Beside the last fan of a server there is a gap through which pressurised air would run back to the fans' inlets. It is 19 mm wide, between the end of the fan bracket and a sheet-metal wall, 64 mm long from front to rear, and 41.4 mm high from the floor to the lid. The bracket is a channel with an open end: only the edges of its front and rear walls, 1 mm thick, face the gap. Between them the fan's side stands 3.5 mm further in, with 3 mm free between the fan and each of these walls. Four leads, 2.5 to 4 mm thick, pass through it from front to rear, about 9 mm from the bracket and 7, 12, 16 and 19 mm above the floor, and they are laid in before the lid goes on. The fans make up to 1,700 Pa; the material must be flame-retardant, and 10,000 servers are built a year.

Two pieces to a gap let the leads lie between them, so no holes or slits are needed and the leads can be laid at any height. Soft foam closes round them.

Each block is a plain pad of flame-retardant foam, UL 94 HF-1, 12 mm thick, 64 mm long and 41.4 mm high. Two make 24 mm in a 19 mm gap, so they are squeezed by 5 mm between the sheet-metal wall and the bracket's edges. They seal against the fan as well: from its side to the wall is 22.5 mm, so there they are squeezed by 1.5 mm. Blocks 10 mm thick would still press on the bracket's edges, but above the leads a way 2.5 mm wide would stay open along the fan, and air would run back through it. The height equals the room under the lid, so the top seals by touch only.

The fans' pressure on one block's end is 12 x 41.4 mm x 0.0017 N/mm² = 0.84 N, which adhesive under its 744 mm² foot can hold.

A steel-rule die cuts the outline from sheet as thick as the block: 12 mm. The corners have a 1 mm radius.

The part in FreeCAD (millimetres):

```python
"""Foam block."""

import FreeCAD as App
import Part
from FreeCAD import Vector

HEIGHT = 43.4
T = 1
RIM = HEIGHT - T
FOAM_T = 12                                                  # two fill the 22.5 from the fan's side to the wall

thickness = FOAM_T
length = 64
height = RIM - T

foam = Part.makeBox(thickness, length, height, Vector(-thickness / 2, -length / 2, 0))
edges_x = [e for e in foam.Edges if abs(e.tangentAt(e.FirstParameter).x) > 0.99]
foam = foam.makeFillet(1, edges_x)

result = foam
Part.show(result)
```
